Under the deck of a syringe pump, a NEMA 17 stepper motor (42.3 mm square, holes on a 31 mm square, 22 mm pilot) drives a lead screw above through a toothed belt, and this part holds the motor and lets the belt be tensioned. Taking the deck's underside at the motor's mounting face as datum, the screw's axis is 13.5 mm up and the belt's nominal centre distance is 54.76 mm; the belt passes a 15 x 26 mm deck opening centred 15.5 mm to the left, and two M4 screws enter the block above the deck 14 mm to the left and 21 mm either side of the axis. The two belt runs together pull with up to 50 N, 12 mm left of the face; there is 82 mm of height inside the case, and 400 are needed a year.

The load is small and the two faces stand square to each other, so one bent angle of 1.52 mm 304 sheet is enough. The pull gives 50 x 12 = 600 N mm. Across the 56 mm width at the bend, that is about 28 MPa.

The upper leg is 27 mm long and lies flat under the deck. It repeats the belt opening, and the two M4 screws that hold the block above clamp it too. The lower leg is 66 mm long, which covers the motor at its lowest setting, 64 mm down.

The motor's axis is nominally 41.2 mm below the deck. All four screw holes and the 22.5 mm pilot hole are slots with 3 mm of vertical travel, so the motor is drawn down to tension the belt and then locked. The part is laser cut and bent once.

The model, in FreeCAD:

```python
"""Motor mount. The origin lies under the deck, in the motor's face. The slots tension the belt."""

import FreeCAD as App
import Part
from FreeCAD import Vector

SHEET = 1.52
BEND_R = 1.52
CLEAR_M3 = 3.4
CLEAR_M4 = 4.5
CASE_H = 83.5
FOOT_H = 8
CASE_Z = FOOT_H + SHEET
DECK_Z = CASE_Z + CASE_H
AXIS_H = 12
AXIS_Z = DECK_Z + AXIS_H
END_X = 6
END_SCREWS = [(12, -21), (12, 21)]
BELT_CENTRES = 54.76
BELT_SLOT_X, BELT_SLOT = 16.5, (15, 26)  # it also lets a key reach the pulley's set screw
MOTOR_X, MOTOR_Z, MOTOR_HOLES, MOTOR_PILOT, TENSION = 32, AXIS_Z - BELT_CENTRES, 31, 22.5, 3  # NEMA 17
MOUNT_W, MOUNT_H, MOUNT_FLANGE = 56, 66, 27


def nearest_edge(shape, point):
    return min(shape.Edges, key=lambda e: e.CenterOfMass.distanceToPoint(point))


def angle(x, y, width, r=BEND_R, t=SHEET):
    """Sheet bent square: the outer corner is the origin, and the legs reach to x and to y."""
    tx, ty = t * x / abs(x), t * y / abs(y)
    profile = [(0, 0), (x, 0), (x, ty), (tx, ty), (tx, y), (0, y), (0, 0)]
    wire = Part.makePolygon([Vector(px, -width / 2, pz) for px, pz in profile])
    solid = Part.Face(wire).extrude(Vector(0, width, 0))
    solid = solid.makeFillet(r + t, [nearest_edge(solid, Vector(0, 0, 0))])
    return solid.makeFillet(r, [nearest_edge(solid, Vector(tx, 0, ty))])


def upright_slot(length, diameter, y, z):
    """Slot through the motor's leg, centred on y and z, with its length along Z."""
    r = diameter / 2
    h = (length - diameter) / 2
    a, b = Vector(0, y - r, z + h), Vector(0, y + r, z + h)
    c, d = Vector(0, y + r, z - h), Vector(0, y - r, z - h)
    wire = Part.Wire([
        Part.Arc(a, Vector(0, y, z + h + r), b).toShape(),
        Part.LineSegment(b, c).toShape(),
        Part.Arc(c, Vector(0, y, z - h - r), d).toShape(),
        Part.LineSegment(d, a).toShape(),
    ])
    return Part.Face(wire).extrude(Vector(-SHEET, 0, 0))


drop = MOTOR_Z - (DECK_Z - SHEET)
motor_slots = [upright_slot(TENSION + MOTOR_PILOT, MOTOR_PILOT, 0, drop)] + [
    upright_slot(TENSION + CLEAR_M3, CLEAR_M3, y, drop + z)
    for y in (-MOTOR_HOLES / 2, MOTOR_HOLES / 2)
    for z in (-MOTOR_HOLES / 2, MOTOR_HOLES / 2)
]
belt_slot = Part.makeBox(
    *BELT_SLOT, SHEET, Vector(BELT_SLOT_X - MOTOR_X - BELT_SLOT[0] / 2, -BELT_SLOT[1] / 2, -SHEET)
)
belt_slot = belt_slot.makeFillet(2, [e for e in belt_slot.Edges if e.BoundBox.ZLength > SHEET / 2])
screw_holes = [
    Part.makeCylinder(CLEAR_M4 / 2, SHEET, Vector(END_X + x - MOTOR_X, y, -SHEET))
    for x, y in END_SCREWS
]
mount = angle(-MOUNT_FLANGE, -MOUNT_H, MOUNT_W).cut(motor_slots + [belt_slot] + screw_holes)

result = mount
Part.show(result)
```
